A slipping clutch drives the spindle that winds up waste liner. Design its fixed half: it turns with the shaft and gives the first friction disc a flat face to press on.

Measure from the outer face of the shaft's bearing.
- Shaft: 14.95 mm across, with a flat 1 mm deep and 10 mm long, centred at 19 mm.
- Bearing: only its inner ring, up to 27 mm across, may be touched. The housing round it has a 37 mm opening as far as 7 mm.
- Four fixed screw heads, evenly spaced round the shaft, stand up to 18 mm, out to a radius of 32 mm.
- The friction disc, 76 mm across, must begin at 31 mm.
- Torque: slips at 0.45 N m, 0.6 at most. A spring presses the stack towards the bearing with 22 N.
- Slip makes about 5 W of heat.
- 150 a year.

The friction face has to run true, or the clutch grips and lets go once a turn. The hub is therefore turned from 6061 bar with face and bore finished in one set-up. Aluminium also carries off the 5 W of slip heat.

A 26 mm neck passes through the housing's 37 mm opening and stops on the bearing's inner ring alone. That takes the spring's 22 N without any shoulder on the shaft. The neck is 25 mm long. It puts the back of the 76 mm flange at 25 mm, 7 mm clear of the fixed screw heads. The flange is 6 mm thick and its face lies at the required 31 mm.

One M5 set screw through the 5.5 mm wall bears on the shaft's flat, 19 mm from the bearing, where a key can reach it from the side, between two of the fixed screw heads. At 0.6 N m the sideways force at the flat is only about 90 N, which the tightened screw holds by friction. Should it slip, its flat end, 3.5 mm across, locks against the flat with about 340 N, still little for an M5 screw.

The part in CadQuery (millimetres):

```python
"""Clutch hub. z runs along the shaft, away from the bearing, whose outer face is at z = -3."""

import cadquery as cq

LIP = 3
CLUTCH_D = 76
CLUTCH_BORE = 15
CLUTCH_X = 28
CLUTCH_SCREW_X = 16
EDGE = 0.5

# flange
part = (
    cq.Workplane("XY", origin=(0, 0, CLUTCH_X - 6))
    .circle(CLUTCH_D / 2)
    .extrude(6)
    .edges("%CIRCLE")
    .chamfer(EDGE)
)

# sleeve
sleeve = (
    cq.Workplane("XY", origin=(0, 0, -LIP))
    .circle(26 / 2)
    .extrude(CLUTCH_X + LIP - 6)
    .faces("<Z")
    .edges()
    .chamfer(EDGE)
)
part = part.union(sleeve)

# bore, chamfered at both mouths
part = (
    part.cut(cq.Workplane("XY", origin=(0, 0, -LIP)).circle(CLUTCH_BORE / 2).extrude(CLUTCH_X + LIP))
    .edges(cq.selectors.RadiusNthSelector(0))
    .chamfer(EDGE)
)

# screw hole, from the +Y side into the bore
screw_hole = cq.Workplane("XZ", origin=(0, 13, CLUTCH_SCREW_X)).circle(5 / 2).extrude(13)

result = part.cut(screw_hole)
```
